This plate holds the whole travel drive of one track on a mower: bearing housing, gearbox and motor hang from it.

Datum: the sprocket's axis; x to the rear.

- It stands on the track beam's top, 67 mm below the axis. The beam supports it from x = -274 to about -122.
- Ribs 78 mm high meet its outer face at x = -253 and -145, and one 40 mm high meets its inner face at x = -125.
- The housing centres on a spigot 72 mm in diameter and 6 mm long, with a 110 mm flange.
- Four M8 screws pass through on a 95 mm circle, the first 38° from horizontal.
- The sprocket's middle is 58 mm outboard of the plate's.
- Peak load: 1.55 kN of track pull at the sprocket, always toward the front, and 195 N m of torque, which reverses.
- Mud, and hands during track changes.
- 600 a year.

Track pull acts 58 mm to one side of the plate, so it tries to bend the plate like a door: 1,550 N × 58 mm = 90 N m. Where the plate leaves the beam it is about 112 mm high. At 8 mm thick this gives 75 MPa. At 6 mm it would be 134 MPa, coming and going beside a weld, so I choose 8 mm S355. Torque in the plate's own plane adds only some 12 MPa.

The shape follows the load. A round end of 67 mm radius surrounds the housing's flange and runs level into the foot. The top edge falls to 83 mm above the foot at the front, still higher than the ribs.

The plate is flat and laser-cut. Its bore is 72.2 mm, so the spigot centres the housing with 0.2 mm of play. The four holes are 9 mm. The outline's edges are broken by 0.3 mm.

CAD program (build123d, mm):

```python
"""Drive plate. About the sprocket's axis."""

import math
from build123d import *

EDGE_BREAK = 0.3  # brushed onto the open edges of pieces too large to tumble, before they are coated
SPROCKET_AT = (536, 272)
BEAM_TOP = 205
DRIVE_PLATE_T = 8
DRIVE_PLATE_FRONT = (262, 288)
GEARBOX_LEAN = 7
GEARBOX_PCD = 95
HOUSING_SPIGOT = (72, 6)


def polar(length, degrees):
    return length * math.cos(math.radians(degrees)), length * math.sin(math.radians(degrees))


CLEARANCE = {3: 3.4, 5: 5.5, 6: 6.6, 8: 9, 10: 11}


def tangents(circles):
    """The outward normal, in degrees, of each straight run round (x, y, radius) circles listed anticlockwise."""
    return [math.degrees(math.atan2(y1 - y0, x1 - x0) - math.acos((r0 - r1) / math.hypot(x1 - x0, y1 - y0)))
            for (x0, y0, r0), (x1, y1, r1) in zip(circles, circles[1:] + circles[:1])]


def wrap(circles, grow=0):
    """The face inside a band drawn taut round the circles."""
    normals, edges = tangents(circles), []
    rim = lambda c, degrees: Vector(c[0], c[1]) + Vector(polar(c[2] + grow, degrees))
    for i, circle in enumerate(circles):
        before, after = normals[i - 1], normals[i]
        if circle[2] + grow:
            edges.append(Edge.make_three_point_arc(rim(circle, before), rim(circle, before + (after - before) % 360 / 2), rim(circle, after)))
        edges.append(Edge.make_line(rim(circle, after), rim(circles[(i + 1) % len(circles)], after)))
    return Face(Wire(edges))


def outlines(plate):
    """The outer edges of a plate's two faces."""
    return [edge for face in plate.faces().sort_by(SortBy.AREA)[-2:] for edge in face.outer_wire().edges()]


brushed = True

front, foot = DRIVE_PLATE_FRONT[0] - SPROCKET_AT[0], BEAM_TOP - SPROCKET_AT[1]
with BuildPart() as plate:
    with BuildSketch(Plane.XZ):
        add(wrap([(front, foot, 0), (0, 0, -foot), (front + 6, DRIVE_PLATE_FRONT[1] - SPROCKET_AT[1] - 6, 6)]))
        Circle((HOUSING_SPIGOT[0] + 0.2) / 2, mode=Mode.SUBTRACT)
        with PolarLocations(GEARBOX_PCD / 2, 4, 45 - GEARBOX_LEAN):
            Circle(CLEARANCE[8] / 2, mode=Mode.SUBTRACT)
    extrude(amount=DRIVE_PLATE_T / 2, both=True)
    if brushed:
        chamfer(outlines(plate.part), EDGE_BREAK)

result = plate.part
```
